This wheel drives the rubber track of a 545 kg carrier; 400 are needed a year. Twelve belt pitches of 68 mm make one turn. The belt's inner face runs at 118 mm radius and has pockets 15 mm deep, about 41 mm long and 26 mm wide at the mouth, narrowing to 22 x 24 mm at the floor. Guide horns leave 28 mm between them. The shaft is 30 mm thick with a key of 8 x 7 x 70 mm. Measured outward from the belt's middle, the shaft's bearing ring ends at -12 mm and forms the stop; a washer and end bolt clamp the wheel from outside, and a guard stands at 99 mm. Torque is 181 N m in a loaded turn and 270 at peak, in grit.

Grit wears the teeth, so they must be hard: I choose 42CrMo4, sand cast in one piece with the hub, because this steel is risky to weld. The teeth are hardened afterwards.

The disc is 20 mm wide, 4 mm clear of the horns on each side. The teeth taper from 36 to 16 mm and end at 132 mm radius, 1 mm short of the pocket's floor. Four spokes, 20 mm wide, carry the rim; taken as cantilevers from the hub, they see under 40 MPa at 270 N m. Rim and windows have 2 degrees of draft from the middle plane.

The key sets the hub's length. With 62 mm of straight flank, 3 mm high, it bears 65 MPa in a loaded turn and 97 at peak. The hub is therefore 80 mm long, from the bearing ring at -12 to 68 mm, and mostly 50 mm across. It is turned and bored to 30 mm, and its keyway is broached right through.

CAD program (build123d, mm):

```python
"""Sprocket."""

import math
from build123d import *

TEETH = 12
RUN_R = 118
DRAFT = 2
TOOTH_R, TOOTH_ROOT, TOOTH_TIP, SPROCKET_W, SPROCKET_RIM, SPOKES, SPOKE_W = 132, 36, 16, 20, 16, 4, 20
SPROCKET_HUB_D, SPROCKET_HUB_IN, SPROCKET_HUB_OUT, SPROCKET_BOSS_D, SPROCKET_SHOULDER = 50, 12, 68, 60, 15
SPROCKET_BORE = 30
KEY_W = 8
KEYWAY_DEPTH = 3.3


def half_section(points):
    """An outline of (radius, z), to be revolved about z."""
    with BuildSketch(Plane.XZ) as section:
        Polygon(*points, align=None)
    return section.sketch


def lean(height):
    return height * math.tan(math.radians(DRAFT))


def sprocket_wheel():
    """The toothed rim and its spokes, as cast."""
    with BuildSketch() as windows:
        Circle(RUN_R - SPROCKET_RIM)
        Circle(SPROCKET_BOSS_D / 2 + 6, mode=Mode.SUBTRACT)
        with PolarLocations(0, SPOKES):
            Rectangle(RUN_R, SPOKE_W, align=(Align.MIN, Align.CENTER), mode=Mode.SUBTRACT)
        fillet(windows.vertices(), 9)
    with BuildSketch() as outline:
        Circle(RUN_R)
        with PolarLocations(RUN_R - 2, TEETH, 180 / TEETH):
            Polygon((0, -TOOTH_ROOT / 2), (TOOTH_R - RUN_R + 2, -TOOTH_TIP / 2), (TOOTH_R - RUN_R + 2, TOOTH_TIP / 2), (0, TOOTH_ROOT / 2), align=None)
        fillet(outline.vertices(), 4)
    with BuildPart() as wheel:
        extrude(outline.sketch, SPROCKET_W / 2, taper=DRAFT)
        extrude(windows.sketch, SPROCKET_W / 2, taper=-DRAFT, mode=Mode.SUBTRACT)
        mirror(about=Plane.XY)
    return wheel.part


def sprocket_hub_section(stock=0):
    """The casting has that much stock on the hub's ends and round its nose."""
    hub, boss, face = SPROCKET_HUB_D / 2, SPROCKET_BOSS_D / 2, SPROCKET_W / 2
    foot, back, front = boss + 4, SPROCKET_HUB_IN + stock, SPROCKET_HUB_OUT + stock
    nose = [(hub + stock, front)] if stock else [(boss - lean(SPROCKET_SHOULDER - face), SPROCKET_SHOULDER), (hub, SPROCKET_SHOULDER), (hub, front - 1), (hub - 1, front)]
    with BuildSketch(Plane.XZ) as section:
        Polygon((0, -back), (foot + face - back, -back), (foot, -face), (foot, face), (boss, face), *nose, (0, front), align=None)
        fillet(section.vertices().sort_by_distance((boss, face))[0], 3)
    return section.sketch


bore = SPROCKET_BORE / 2
with BuildPart() as sprocket:
    add(sprocket_wheel())
    revolve(sprocket_hub_section(), Axis.Z)
    revolve(half_section([(0, -SPROCKET_HUB_IN), (bore + 0.8, -SPROCKET_HUB_IN), (bore, -SPROCKET_HUB_IN + 0.8), (bore, SPROCKET_HUB_OUT),
                          (0, SPROCKET_HUB_OUT)]), Axis.Z, mode=Mode.SUBTRACT)
    Box(bore + KEYWAY_DEPTH, KEY_W, 2 * SPROCKET_HUB_OUT, align=(Align.MIN, Align.CENTER, Align.CENTER), mode=Mode.SUBTRACT)

result = sprocket.part
```
